Design one half of the front leg of a toy spider. The leg is hollow and swings level, clear of the floor; its halves meet on a plane.

Positions are (out, up) from the leg's root, in mm:
- The ABS mating half follows the corners (0, 0), (20.5, 38.5), (64.5, 27.5), (78.5, 9.5), (92, 1.5), with bends of 14, 16 and 10. Its joint face is 12.4, 14.6, 14.2, 13.6 and 11.2 deep there.
- It carries pins 1.6 across and 2 long at (14.5, 27.3), (53.4, 30.3) and (81.4, 7.8).
- The leg is driven by a six-sided peg along the out axis, 6.6 high and 5.6 wide, with flats of 3.6 at top and bottom. It ends at 3, and has a neck 0.45 deep from 0.2 to 1.6.
- Up to the first bend, stay within 7 of the joint plane: another leg swings alongside.
- Loads: 90 N pull outward; about 30 N on the foot in a drop.
- Matt black outside. 200,000 a year.

The peg's neck decides the root. A rib from −1.2 to 2.4 bears on the peg's shank and fills its neck with 0.05 play, so the closed leg can't be drawn off even if the glue on the peg lets go. The ledge that takes the pull is about 8.3 mm² round the peg: 90 / 8.3 = 11 MPa, modest for ABS.

ABS also glues to the mating half and takes paint. The half is injection moulded, with 1.5 walls, and opens straight off the joint plane.

Outside, the section is an ellipse. Up to the first bend it is 12% narrower than deep and stands out at most 6.4 from the joint plane, which leaves room for the swinging neighbour. Beyond the bend it fills out to a round section, and the toe ends 15% wider than deep.

Three 3.6 bosses take the pins in sockets 1.8 across and 3.5 deep. The 0.1 play all round lets three pins enter together, and the 1.5 left below them holds surplus glue.

The model, in CadQuery:

```python
"""Leg 1 socket half, drawn in its place on the spider's right side.

The leg's root is at (-26, 35.2, 15), not at the origin. Out runs level, 23 degrees from -x toward +y; up leans 11.5 degrees from +z.
Before limb_plane places it, out is x, up is y, and the joint plane is z = 0.
"""

import math
import cadquery as cq

DRAFT = 1  # degrees, of the limb's rib and bosses
LIMBS = {
    "Leg 1": ((-26, 35.2), 23, 11.5, [(0, 0, 6.2, 0), (20.5, 38.5, 7.3, 14), (64.5, 27.5, 7.1, 16), (78.5, 9.5, 6.8, 10), (92, 1.5, 5.6, 0)]),
}
FOOT_SPREAD = 1.15  # the toe is wider than it is deep
THIGH_SPREAD = 0.88  # up to its knee a leg is narrower than it is deep: neighbours must stay apart at full swing
LIMB_WALL = 1.5
LIMB_PIN, LIMB_BOSS, LIMB_PINS_AT = (1.6, 2), 3.6, (0.25, 0.6, 0.9)  # join the two halves of a limb
PEG, PEG_FLAT, PEG_REACH, PEG_PLAY = (6.6, 5.6), 3.6, 3, 0.05  # height and width; its flat top and bottom; how far it passes the root's centre
PEG_NECK = (0.45, 0.2, 1.6)  # depth, from and to: the leg's halves close round it
PEG_RIB = (-1.2, 2.4)  # inside the root: it bears on the peg's shank, and fills its neck
ELBOW = 9.2
WHEEL_D = 30
AXIS_Z = WHEEL_D / 2
PLAY = 0.1


def between(table, x):
    """Reads a table of (x, value) along straight lines."""
    k = min(max(sum(row[0] <= x for row in table), 1), len(table) - 1)
    (x0, a), (x1, b) = table[k - 1], table[k]
    return a + (b - a) * min(max((x - x0) / (x1 - x0), 0), 1)


def post(d, x, y, z0, z1):
    """A round boss, d across at z0, that widens by its draft toward z1."""
    height = z1 - z0
    return cq.Solid.makeCone(d / 2, d / 2 + height * math.tan(math.radians(DRAFT)), height, cq.Vector(x, y, z0))


def rib(x0, x1, y0, y1, z0, z1):
    """A rib, of the given outline at z0, that widens by its draft toward z1."""
    grow = 2 * (z1 - z0) * math.tan(math.radians(DRAFT))
    return (
        cq.Workplane("XY", origin=((x0 + x1) / 2, (y0 + y1) / 2, z0))
        .rect(x1 - x0, y1 - y0)
        .workplane(offset=z1 - z0)
        .rect(x1 - x0 + grow, y1 - y0 + grow)
        .loft(ruled=True)
    )


def limb_line(name):
    """The centre line in the limb's own plane, and its half thickness along it."""
    corners = LIMBS[name][3]
    points = [cq.Vector(*c[:2]) for c in corners]
    line = cq.Workplane("XY").moveTo(*corners[0][:2])
    for a, b, c, corner in zip(points, points[1:], points[2:], corners[1:]):
        before, after = (b - a).normalized(), (c - b).normalized()
        reach = corner[3] * math.tan(before.getAngle(after) / 2)
        start, end = b - before * reach, b + after * reach
        line = line.lineTo(start.x, start.y).tangentArcPoint((end.x, end.y), relative=False)
    path = line.lineTo(*corners[-1][:2]).wire().val()
    run = [0]
    for a, b in zip(corners, corners[1:]):
        run.append(run[-1] + math.dist(a[:2], b[:2]))
    return path, [(s / run[-1], c[2]) for s, c in zip(run, corners)]


def limb_body(name, inset=0.0):
    """A whole limb: ellipses along its centre line, with a dome at each end."""
    path, halves = limb_line(name)
    steps, knee, ankle = round(path.Length() / 2.5), halves[1][0], halves[-2][0]
    spread = [(knee, THIGH_SPREAD), (1.5 * knee, 1), (ankle, 1), (1, FOOT_SPREAD)]
    dome = [(math.sin(t), math.cos(t)) for t in (0.36, 0.7, 1.0, 1.25, 1.45)]
    stations = [(0, -a, f) for a, f in dome[::-1]] + [(k / steps, 0, 1) for k in range(steps + 1)] + [(1, a, f) for a, f in dome]
    sections = []
    for u, beyond, f in stations:
        half, way = between(halves, u), path.tangentAt(u)
        wide = half * between(spread, u)
        plane = cq.Plane(path.positionAt(u) + way * (beyond * (half - inset)), xDir=(0, 0, -1), normal=way)
        ring = [
            plane.toWorldCoords((f * (wide - inset) * math.cos(t), f * (half - inset) * math.sin(t), 0))
            for t in (j * math.pi / 6 for j in range(12))
        ]
        sections.append(cq.Wire.assembleEdges([cq.Edge.makeSpline(ring, periodic=True, parameters=list(range(13)))]))
    return cq.Workplane(obj=cq.Solid.makeLoft(sections))


def peg(play):
    """A leg's six-sided peg along x, with a neck behind its head."""
    depth, start, end = PEG_NECK
    key = cq.Workplane("XY")
    for grow, x0, x1 in ((play, -ELBOW, start + play), (play - depth, start, end), (play, end - play, PEG_REACH + play)):
        high, wide, flat = (size / 2 + grow for size in (*PEG, PEG_FLAT))
        key = key.union(
            cq.Workplane("YZ", origin=(x0, 0, 0))
            .polyline([(high, -flat), (high, flat), (0, wide), (-high, flat), (-high, -flat), (0, -wide)])
            .close()
            .extrude(x1 - x0)
        )
    return key


def limb_half(name, pins):
    """Half a limb, open toward -z, with bosses for the pins and a notched rib for the peg."""
    room = limb_body(name, LIMB_WALL)
    for x, y in pins:
        room = room.cut(post(LIMB_BOSS, x, y, -1, 9))
    room = room.cut(rib(*PEG_RIB, -10, 11, -1, 9))
    below = cq.Workplane("XY", origin=(-20, -30, -10)).box(140, 90, 10, centered=False)
    return limb_body(name).cut(room).cut(below).cut(peg(PEG_PLAY))


def make_socket_half(name):
    path = limb_line(name)[0]
    pins = [path.positionAt(u).toTuple()[:2] for u in LIMB_PINS_AT]
    holes = cq.Workplane("XY").pushPoints(pins).circle(LIMB_PIN[0] / 2 + PLAY).extrude(-(LIMB_PIN[1] + 1.5))
    return limb_half(name, pins).mirror("XY").cut(holes)


def limb_plane(name):
    """Where a limb lies: x outward from its root, y up along its lean."""
    (x, y), heading, lean, _ = LIMBS[name]
    h, a = math.radians(heading), math.radians(lean)
    out = cq.Vector(-math.cos(h), math.sin(h), 0)
    up = cq.Vector(math.sin(h) * math.sin(a), math.cos(h) * math.sin(a), math.cos(a))
    return cq.Plane((x, y, AXIS_Z), xDir=out, normal=out.cross(up))


result = cq.Workplane(obj=make_socket_half("Leg 1").val().moved(limb_plane("Leg 1").location))
```
